- Turns a crank's swing into the stroke of one deck's contact carrier. Two, one turned over, lie face to face on the same pin: 16,000 a year.
- Datum: main shaft axis, switch off, mm.
- Crank pin: 8 across, radius 36, pointing left; swings 90° each way.
- Pin downward: carrier waits until 45°, is 28 to the right at 90°. Returning, it stays home until 43° and is back at 0°.
- Pin upward: carrier must stay open.
- The carrier may overrun 2.5 to the left as the pin passes 0°.
- Carrier tenon: 22x12, at x -187; the carrier has its own rails.
- Frame: 6.7 deep for both slides; guides 30.2 apart from x -184 to -83; posts 16.5 across at x 37, y ±12, and 14 across at x -61, y ±50.2; walls at y ±46, x 43.
- Pin force, opening a contact welded mid-stroke: 45 N m / 28.6 mm = 1.57 kN.

The pin must drive this slide on one half of its swing and leave it alone on the other. Both jobs are done by one window in a flat 3 mm plate, so the part can be stamped in C45.

On the upper half the window's outer wall is an arc of 40.2 mm radius about the shaft. The pin runs along it and holds the carrier open. On the lower half the right wall closes the deck and the left wall opens it. They stand apart, which gives the free travel before each stroke. The inner wall is set back by up to 3 mm, so the slide can overrun 2.5 mm without meeting the pin.

The left wall takes 1.57 kN on a line 3 mm long and is induction hardened; the rest stays tough. A dovetail notch in the right wall takes a separate hard striker.

The tenon hole has 0.1 mm of play along the stroke and 1.4 mm across it, so carrier rails and frame guides do not fight. The right edge is stepped to pass the frame's posts.

The model, in build123d:

```python
"""Cam slide. The crank pin closes the deck by the striker in the window's right wall and opens it by the left wall; between them it runs free while the springs are charged. The arc's outer wall holds the deck open."""

import math
from build123d import *

STROKE = 28
OVERRUN = 2.5
ARM_X = -50
ARM_THICK = 12
TENON_WIDE = 22
SHAFT_X = 137
THROW = 90  # dead centre is at 50 degrees; past it the snap springs alone close the contacts at 64, or part them at 13
CRANK_RADIUS = 36
TRACK = 8.4
TRACK_WALL = 10
CLOSING_WALL = ((45, 0), (THROW, STROKE))  # the shaft's angle and the carrier's travel
OPENING_WALL = ((43, STROKE), (14, 12), (0, 0))  # the contacts stay fully home until the springs are past dead centre
RELIEF_WALL = ((-THROW, 0), (0, -OVERRUN - 0.5), (CLOSING_WALL[0][0] - 5, -OVERRUN))  # clears the pin while the carrier is in its buffer and the shaft swings past 0
STRIKER_FACE = 15
STRIKER_DEEP = 5
STRIKER_TAPER = 1 / 4
STRIKER_PAST = 1
SLIDE_THICK = 3
SLIDE_HALF = 45
TAIL_HALF = 15
TAIL_END = -208


def polar(radius, angle, centre=(0, 0)):
    return (centre[0] + radius * math.cos(math.radians(angle)), centre[1] + radius * math.sin(math.radians(angle)))


def bearing(start, end):
    return math.degrees(math.atan2(end[1] - start[1], end[0] - start[0]))


CUT = Mode.SUBTRACT


def rise(sketch, start, end, draft=0, mode=Mode.ADD, plane=Plane.XY, blend=0):
    solid = extrude(sketch, abs(end - start), dir=(0, 0, 1), mode=Mode.PRIVATE)
    if draft:
        solid = solid.solid().draft(solid.faces().filter_by(Plane.XY, reverse=True), Plane.XY, draft)
    if blend:
        solid = solid.solid().fillet(blend, solid.edges().group_by(Axis.Z)[-1])
    add(plane.offset(start).location * (solid if end > start else solid.mirror(Plane.XY)), mode=mode)


def outline(corners, radius=0):
    """A polygon; a third number on a corner is its own radius."""
    with BuildSketch() as sketch:
        with BuildLine():
            Polyline([corner[:2] for corner in corners], close=True)
        make_face()
        for x, y, *own in corners:
            if size := own[0] if own else radius:
                fillet(sketch.vertices().sort_by_distance((x, y, 0))[0], size)
    return sketch.sketch


def both_halves(upper):
    """The corners of an outline that is symmetric about the x axis."""
    return upper + [(x, -y, *own) for x, y, *own in reversed(upper)]


def pin_in_slide(angle, travel):
    return polar(CRANK_RADIUS, 180 + angle, (-travel, 0))


def striker_place():
    first, last = (pin_in_slide(*stage) for stage in CLOSING_WALL)
    return Pos(*last) * Rot(0, 0, bearing(last, first) - 90) * Pos(TRACK / 2, STRIKER_FACE / 2 - STRIKER_PAST)


def striker_plan(face, ahead=0, corner=2):
    """A dovetail; its notch runs on past the face and has tighter corners, so that only the flanks and the back bear."""
    return outline(both_halves([(-ahead, face / 2 - ahead * STRIKER_TAPER), (STRIKER_DEEP, face / 2 + STRIKER_DEEP * STRIKER_TAPER, corner)]))


closing, opening, relief = ([pin_in_slide(*stage) for stage in wall] for wall in (CLOSING_WALL, OPENING_WALL, RELIEF_WALL))
left, right = round(opening[0][0] - TRACK / 2 - TRACK_WALL), round(striker_place().position.X + STRIKER_DEEP + TRACK_WALL)
with BuildPart() as slide:
    rise(outline([(TAIL_END, -TAIL_HALF), (left - 6, -TAIL_HALF), (left, -TAIL_HALF - 6), (left, 12 - SLIDE_HALF), (left + 17, -SLIDE_HALF), (right, -SLIDE_HALF),
                  (right, 26), (9, 26), (9, SLIDE_HALF), (-26, SLIDE_HALF), (-61, TAIL_HALF), (TAIL_END, TAIL_HALF)], 3), 0, SLIDE_THICK)
    with BuildSketch():
        with BuildLine():
            Polyline(*opening)
            ThreePointArc(opening[-1], pin_in_slide(-THROW / 2, 0), relief[0])
            ThreePointArc(*relief)
            Polyline(relief[-1], *closing)
            RadiusArc(closing[-1], opening[0], CRANK_RADIUS)
        make_face()
        offset(amount=TRACK / 2)
        add(striker_place() * striker_plan(STRIKER_FACE, 1, 1.5))
        with Locations((ARM_X - SHAFT_X, 0)):
            RectangleRounded(TENON_WIDE + 0.1, ARM_THICK + 1.4, 0.6)
    extrude(amount=SLIDE_THICK, dir=(0, 0, 1), mode=CUT)

result = slide.part
```
